This part carries the left front wheel of a 1 kg robot car and turns it for steering.

Datum: where the vertical kingpin crosses the wheel axle.
- It turns between two flat plates, whose faces lie 13 mm below and 9 mm above. Leave 0.25 mm at each.
- Pivots: a shoulder screw from each end, shoulder 3.5 mm, thread-forming end 2.5 × 5 mm.
- The 5 mm axle runs in two 5 × 10 × 4 mm ball bearings. Its head bears 7 mm inboard; the wheel's hub starts 11.8 mm outboard.
- One M3 screw holds two link balls, 29.5 mm from the kingpin, 16° inboard of straight ahead. Their centres lie at −4 and +7 mm; each ball is 8 mm long.
- A post, 5.5 mm hexagon, stands 7 mm ahead and 17 mm inboard. Pass it at 31° of right lock.
- The upper link pushes with up to 110 N at that lock.
- 2,000 a year.

Bearing seats, pivots and a steering arm in one piece suit a moulding. PA6-GF30 is stiff and holds thread-forming screws. The mould opens along the kingpin, and a slide from each side forms a bearing seat.

A 14 mm barrel leaves 2 mm of wall round the bearings, which press into seats 0.06 mm under size at its two ends. Bosses above and below it take the pivot screws in 2 mm cored holes.

The balls' positions leave 3 mm for the arm between them. About 95 N of the link's push acts square to the arm. At the barrel's edge that is 95 × 22 = 2,090 N·mm on a section 7.7 × 3 mm, or 70 MPa. Upright webs above and below stiffen the arm against the balls' offset.

Beside the post the arm is widened on its outboard side only. Its inboard edge stays 2.7 mm from the centreline there, so it passes the post at full lock by about 0.6 mm.

CAD program (CadQuery, mm):

```python
"""Left knuckle."""

from math import copysign, radians, tan
import cadquery as cq

DRAFT, CORE_DRAFT, LEAD_IN = 1, 0.6, 0.3
TYRE_D = 65
AXLE_Z = TYRE_D / 2
FLOOR_Z = 18
FLOOR_T = 1.5
FLOOR_TOP = FLOOR_Z + FLOOR_T
KINGPIN_THREAD = (2.5, 5)
KINGPIN_PLAY = 0.25
STEERING_POST_L = 22
KINGPIN_PLATE_Z = FLOOR_TOP + STEERING_POST_L
KNUCKLE_LOW, KNUCKLE_HIGH = FLOOR_TOP + KINGPIN_PLAY - AXLE_Z, KINGPIN_PLATE_Z - KINGPIN_PLAY - AXLE_Z
KNUCKLE_D, KNUCKLE_IN, KNUCKLE_OUT, KNUCKLE_BORE, KNUCKLE_BOSS_D = 14, -7, 11.5, 7.6, 6.6  # stations run outward from the kingpin
ARM_L, ARM_ANGLE, ARM_T, ARM_EYE_D, EYE_HOLE, WEB_L, WEB_T = 29.5, 16, 3, 7.8, 3.2, 19, 3
ARM_EDGE = [(0, -2.7), (0, 5.5), (-ARM_L, 3.6), (-ARM_L, -3.6), (-20, -2.7)]  # widened outward: at full lock its inner edge passes the post
BEARING_OD = 10
BEARING_W = 4


def boss(d, start, end, draft=0):
    """A round boss or hole, d across at its start, that narrows toward its end by the draft."""
    start = cq.Vector(start)
    way = cq.Vector(end) - start
    if draft:
        return cq.Solid.makeCone(d / 2, d / 2 - way.Length * tan(radians(draft)), way.Length, start, way)
    return cq.Solid.makeCylinder(d / 2, way.Length, start, way)


def make_right_knuckle():
    """Its origin is where kingpin and axle cross; +y is outward."""
    arm = cq.Plane.XY().rotated((0, 0, ARM_ANGLE))
    knuckle = cq.Workplane(obj=boss(KNUCKLE_D, (0, KNUCKLE_IN, 0), (0, KNUCKLE_OUT, 0)))
    for end in (KNUCKLE_LOW, KNUCKLE_HIGH):
        knuckle = knuckle.union(boss(KNUCKLE_BOSS_D, (0, 0, 0), (0, 0, end), DRAFT))
        top = end - copysign(0.8, end)
        length = WEB_L + (3 if end > 0 else -2)
        web = (
            cq.Workplane(arm)
            .moveTo(-length / 2, 0).rect(length, WEB_T)
            .workplane(offset=top, origin=(0, 0, 0))
            .moveTo(-2.5 / 2, 0).rect(2.5, WEB_T - 0.6)
            .loft(ruled=True)
        )
        knuckle = knuckle.union(web)

    edge = cq.Workplane(arm).polyline(ARM_EDGE).close().val()
    top_edge = edge.offset2D(-ARM_T * tan(radians(DRAFT)), "intersection")[0].translate(cq.Vector(0, 0, ARM_T))
    eye, eye_top = arm.toWorldCoords((-ARM_L, 0, 0)), arm.toWorldCoords((-ARM_L, 0, ARM_T))
    knuckle = (
        knuckle
        .union(cq.Workplane(obj=cq.Solid.makeLoft([edge, top_edge], True)).union(boss(ARM_EYE_D, eye, eye_top, DRAFT)))
        .cut(boss(EYE_HOLE, eye, eye_top, -DRAFT))
        .cut(boss(EYE_HOLE + 2 * LEAD_IN, eye, arm.toWorldCoords((-ARM_L, 0, 2 * LEAD_IN)), 45))
        .cut(boss(KNUCKLE_BORE, (0, KNUCKLE_OUT - BEARING_W, 0), (0, KNUCKLE_IN + BEARING_W, 0), CORE_DRAFT))
    )
    for mouth, way in ((KNUCKLE_IN, 1), (KNUCKLE_OUT, -1)):  # bearing seats with their lead-ins
        knuckle = (
            knuckle
            .cut(boss(BEARING_OD - 0.06, (0, mouth, 0), (0, mouth + way * BEARING_W, 0)))
            .cut(boss(BEARING_OD + 0.6, (0, mouth, 0), (0, mouth + way * 0.4, 0), 45))
        )
    for end in (KNUCKLE_LOW, KNUCKLE_HIGH):
        knuckle = (
            knuckle
            .cut(boss(0.8 * KINGPIN_THREAD[0], (0, 0, end), (0, 0, 0), CORE_DRAFT))
            .cut(boss(0.8 * KINGPIN_THREAD[0] + 2 * LEAD_IN, (0, 0, end), (0, 0, end - copysign(2 * LEAD_IN, end)), 45))
        )
    return knuckle


result = make_right_knuckle().mirror("XZ")
```
